A beam is needed above a robot's forearm to hold the tray that guides the tool's conduit. It rides on a fast elbow, so weight matters.

Measure along the beam from the first bracket screw. The bracket is an upright steel plate on one side of the beam, with two M6 screws at 0 and 50 mm. The tray lies on top, with two M6 at 218 and 403 mm. All four are through bolts with lock nuts. For each there is a steel sleeve, 10 mm outside and 25 mm long, to take the clamping force.

Allow for the conduit pulling 50 N at the last screw; the end may move 1 mm. The hall is wet at times. We build 3,000 a year.

A square tube gives flat faces for both plates and is stiff both ways. I take 25 x 25 x 2 mm in 6061-T6, black anodised, sawn to 445 mm. The pull acts 353 mm beyond the second bracket screw, where the holes leave about 900 mm³: 50 × 353 / 900 = 20 MPa. The end moves 50 × 353³ / (3 × 69,000 × 16,345) = 0.65 mm.

A through bolt would crush a 2 mm wall, so each hole pair is unequal. On the plate's side it is 6.6 mm, for the screw. On the far side it is 10.2 mm, and the sleeve goes in there until it meets the inside of the near wall. It stands 2 mm out at the back, so the nut presses on the sleeve and only the near wall is clamped.

The bracket's holes go across, the tray's go down. All are drilled in one jig, and nothing is welded or milled.

The part in OpenSCAD (millimetres):

```openscad
// Dress bar, along X. The first bracket screw, from which the brief measures, is at X = -28; the bracket is on the -Y side and the tray on +Z.

$fn = 96;
eps = 0.01;

CLEARANCE_M6 = 6.6;

BAR = 25;
BAR_WALL = 2;
BAR_START = -40;
BAR_END = 405;
BAR_SCREWS = [-28, 22];
TRAY_SCREWS = [190, 375];
BAR_SLEEVE = [6.4, 10, 25];  // a sleeve on each screw keeps it from crushing the tube

// A hole of diameter d through the +Z wall.
module wall_hole(d) {
    translate([0, 0, BAR / 2 - BAR_WALL - eps])
        cylinder(d = d, h = BAR_WALL + 2 * eps);
}

// The screw's clearance through the +Z wall, and the sleeve's through the -Z wall.
module screw_holes() {
    wall_hole(CLEARANCE_M6);
    mirror([0, 0, 1]) wall_hole(BAR_SLEEVE[1] + 0.2);
}

module tube() {
    translate([BAR_START, 0, 0])
        rotate([90, 0, 90])
            linear_extrude(height = BAR_END - BAR_START)
                difference() {
                    square(BAR, center = true);
                    square(BAR - 2 * BAR_WALL, center = true);
                }
}

module bar() {
    difference() {
        tube();
        for (x = BAR_SCREWS)
            translate([x, 0, 0]) rotate([90, 0, 0]) screw_holes();
        for (x = TRAY_SCREWS)
            translate([x, 0, 0]) screw_holes();
    }
}

bar();
```
